Pressing a breaker's red button must push its trip latch off. This part joins the two. Distances run rearward from the front face of the front guide.

- Button: a blind bore of 7.95 mm, from -31.5 mm (its bottom) to -18 mm.
- Two guide plates, 3 mm thick, start at 0 and 135 mm. Their holes are 8.2 mm.
- Latch: its face stands at 200 mm while it holds, 65 mm above its pivot. It must be free to seat fully. It lets go when its hook, 102 mm from the pivot, has risen 2.5 mm.
- The button's push ends after 6 mm, against the front guide.
- A return spring, 9.8 mm inside, surrounds the part from 79 to 135 mm. It bears on a clamped collar of 8 mm bore.
- A coil's body lies 8 mm above the axis, from 95 to 135 mm.
- About 50 N by finger, indoors.
- One per lineup, 600 a year.

Guides, collar and spring all suit a plain 8 mm rod, so that is what it is: free-cutting steel, zinc plated, with only a groove and two ends to turn. It has 0.2 mm play in the guides and 0.05 mm press in the button, which therefore needs no screw.

The length is 230.5 mm. From the bottom of the button's bore this ends 1 mm short of the latch, so with the button out the rod cannot hold the latch off its seat.

Release takes 65 × 2.5 / 102 = 1.6 mm at the latch. With the 1 mm gap that is 2.6 mm of the 6 mm push, and the rest covers wear and tolerance.

A clip groove, 6 mm in diameter and 0.75 mm wide, ends 25.5 mm from the button end. That is 6 mm before the front guide, so a clip there ends the push on steel and not on the latch.

The rear end has a 3 mm radius, because the latch's face tilts as it is pushed and a sharp edge would dig in. The front end has a small chamfer to start the press fit.

The model, in CadQuery:

```python
"""Trip rod. Z runs rearward from its button end, which lies 31.5 mm before the front guide's front face."""

import cadquery as cq

HOOD_Y = -280
FACEPLATE_DEPTH = 7
BREAKER_PLATE_Y = HOOD_Y + 5
FACEPLATE_Y = BREAKER_PLATE_Y - FACEPLATE_DEPTH
TRIP_AXIS = (-42, 328)
LATCH_FACE = 8
GUIDE_Y = (-250, -115)
TRIP_PUSH = 6
TRIP_GAP = 1

ROD_START_Y = FACEPLATE_Y + 0.5
end_y = TRIP_AXIS[0] - LATCH_FACE - TRIP_GAP
push = TRIP_PUSH

groove = GUIDE_Y[0] - push - ROD_START_Y
rod = (
    cq.Workplane("XY")
    .circle(8 / 2)
    .extrude(end_y - ROD_START_Y)
    .faces(">Z")
    .edges()
    .fillet(3)
    .faces("<Z")
    .edges()
    .chamfer(0.5)
)
ring = (
    cq.Workplane("XY", origin=(0, 0, groove - 0.75))
    .circle(10 / 2)
    .circle(6 / 2)
    .extrude(0.75)
)

result = rod.cut(ring)
```
